We need one blade of a two-blade folding propeller that turns anticlockwise, seen from above, on a spraying drone.

Datum: the pivot pin's axis, parallel to the shaft and 25 mm from it, x toward the tip. The pin's journal is 9.96 mm across. Two plastic washers, 22 mm across, leave 8.3 mm of height for the blade. The hub's middle block is 26 mm wide, and its flat face stands 13.3 mm from the pin's axis. The face is relieved to a radius of 13.8 mm about the pin, and the root must swing there by 90° each way. The next rotor's axis is 814 mm away, so the tip may reach 380 mm from the pin at most.

A pair of blades gives 63 N in hover at 2,900 rpm and 150 N at 4,500 rpm. The blade flies in rain and pesticide mist. Yearly need: 12,000.

Centrifugal pull sizes the eye. At 68 g, with its centre of mass 166 mm from the shaft, the blade pulls with 0.068 x 0.166 x 471² = 2.5 kN at 4,500 rpm. I mould it in PA6-GF30, with the parting along the camber.

The root is 6 mm thick, with a boss on each face that lengthens the eye to 8 mm. The pressure on the 10.1 mm hole is then about 31 MPa. The hole is moulded undersize and reamed, so both blades of a pair sit alike. The root's 13 mm radius leaves 0.8 mm in the hub's relief, room for the gate's stub. Swung by 90°, its straight flank clears the block's flat face by 0.3 mm.

The tip is 356 mm from the pin. The chord peaks at about 68 mm, which is 65 mm seen from above. Pitch falls from 18.5° to 6.5° at the tip, where the air meets the blade faster, and thickness falls from 5.2 to 1.4 mm to keep mass inboard. Root bending under thrust still needs a spin test.

CAD program (CadQuery, mm):

```python
"""Blade CCW."""

import math
import cadquery as cq


def tan(degrees):
    return math.tan(math.radians(degrees))


ROOT_R = 13
ROOT_T = 6
EYE_D, EYE_T = 17, 8  # a boss on each face of the root lengthens the eye
PIVOT_HOLE = 10.1
BLADE_ROWS = [(14, 12.4, -12.4, 0, 5.2, 4.6), (26, 13, -13.5, 2, 5.2, 3.6), (46, 17, -23, 12, 5, 1.8), (72, 23, -35, 18.5, 4.6, 1.2),
              (104, 26, -39, 17.5, 4.4, 1.1), (150, 25, -36, 14, 4.2, 1),
              (205, 21, -30, 11, 3.8, 1), (260, 17, -23, 9, 3.2, 1), (310, 12, -17, 7.5, 2.6, 1), (340, 7, -14, 7, 2, 1), (356, -1, -12, 6.5, 1.4, 1)]


def blade_section(x, lead, trail, angle, thick, land):
    """Points of the upper and the lower face, from the leading edge back."""
    upper, lower = [], []
    for u, full in ((0, 0), (0.06, 0.5), (0.16, 0.85), (0.32, 1), (0.55, 0.82), (0.8, 0.42), (1, 0)):
        y = lead + u * (trail - lead)
        camber = (y - (lead + trail) / 2) * tan(angle) + 2.4 * (thick - land) * u * (1 - u) * min(angle / 6, 1)
        half = (land + full * (thick - land)) / 2
        upper.append(cq.Vector(x, y, camber + half))
        lower.append(cq.Vector(x, y, camber - half))
    return upper, lower


sections = []
for row in BLADE_ROWS:
    upper, lower = blade_section(*row)
    steps = [(upper[0].y - p.y) / (upper[0].y - upper[-1].y) for p in upper]
    sections.append(cq.Wire.assembleEdges([
        cq.Edge.makeSpline(upper, parameters=steps),
        cq.Edge.makeLine(upper[-1], lower[-1]),
        cq.Edge.makeSpline(lower, parameters=steps),
        cq.Edge.makeLine(lower[0], upper[0]),
    ]))

root = (
    cq.Workplane("XY")
    .moveTo(0, ROOT_R)
    .threePointArc((-ROOT_R, 0), (0, -ROOT_R))
    .lineTo(ROOT_R + 4, -ROOT_R)
    .lineTo(ROOT_R + 4, ROOT_R)
    .close()
    .extrude(ROOT_T / 2, both=True)
)
eye = cq.Workplane("XY").circle(EYE_D / 2).extrude(EYE_T / 2, both=True)

blade = (
    root.union(eye)
    .faces(">Z")
    .workplane(origin=(0, 0, EYE_T / 2))
    .hole(PIVOT_HOLE)
    .union(cq.Workplane(obj=cq.Solid.makeLoft(sections)))
)

result = blade
```
